Two steel plugs in the sides of a rescue spreader have hexagon sockets that fill with mud. Design a cover that keeps them clean, stays on when the tool is knocked about, and comes off with a screwdriver blade without damage.

Datum: the plug's outer face. The socket is 8 mm across flats and 4.5 mm deep. Below it a round groove, 10 mm across, goes down to 6.1 mm. The face lies level with the floor of a 29 mm round recess in the body. The recess wall is only 1.1 mm high at two opposite sides and at least 3.5 mm midway between them. Stay within 8 mm above the face, where the body's bulge shields the cover.

No load but knocks; rain, oil, -20 to 55 °C. 800 a year.

The plug already offers a hold: the groove below its hexagon. A hollow stem goes down the socket and ends in a barb 8.6 mm across, which passes the 8 mm flats with 0.3 mm of squeeze a side and springs out behind them.

Two crossed slots of 1.6 mm and a 6.5 mm bore make four thin fingers that can bend inwards. A 0.6 mm chamfer leads them in. A 0.3 mm chamfer on the barb's back lets them out again.

The head is 28.8 mm across and nearly fills the recess. It stands on a 25 mm foot, 2.2 mm high, so at the two low sides a 1.1 mm slit stays open under the rim for the blade. The top is 6.5 mm above the plug, with a rounded edge.

Acetal is springy and doesn't rust. At 800 a year a mould wouldn't pay, so the cover is turned from bar and the slots are milled.

CAD program (FreeCAD, mm):

```python
"""Lock cover."""

import FreeCAD as App
import Part
from FreeCAD import Vector

COVER_D = 29
COVER_T = 6.5
PLUG_KEY = 8


def shaft(d, start, end):
    """A plain diameter along X."""
    return Part.makeCylinder(d / 2, end - start, Vector(start, 0, 0), Vector(1, 0, 0))


def rim(shape, x):
    """The edges that lie at x."""
    return [e for e in shape.Edges if all(abs(v.X - x) < 1e-6 for v in e.Vertexes)]


KEY_DEPTH = 4.5
STEM_L, STEM_BORE, STEM_SLOT, BARB, PRY_D, PRY_T = 5.9, 6.5, 1.6, 0.3, 25, 2.2  # of the cover

cover = shaft(COVER_D - 0.2, PRY_T, COVER_T)
cover = cover.makeFillet(1, rim(cover, COVER_T))
cover = cover.fuse(shaft(PRY_D, 0, PRY_T))  # a blade goes under the rim

# the stem snaps into the plug's hexagon
barb = shaft(PLUG_KEY + 2 * BARB, -STEM_L, -KEY_DEPTH)
barb = barb.makeChamfer(0.6, rim(barb, -STEM_L))
barb = barb.makeChamfer(BARB, rim(barb, -KEY_DEPTH))
stem = shaft(PLUG_KEY - 0.1, -KEY_DEPTH, 0).fuse(barb).cut(shaft(STEM_BORE, -STEM_L, 0))

# four fingers
slot = Part.makeBox(STEM_L, PRY_D, STEM_SLOT, Vector(-STEM_L, -PRY_D / 2, -STEM_SLOT / 2))
stem = stem.cut(slot).cut(slot.rotated(Vector(0, 0, 0), Vector(1, 0, 0), 90))

result = cover.fuse(stem).removeSplitter()
Part.show(result)
```
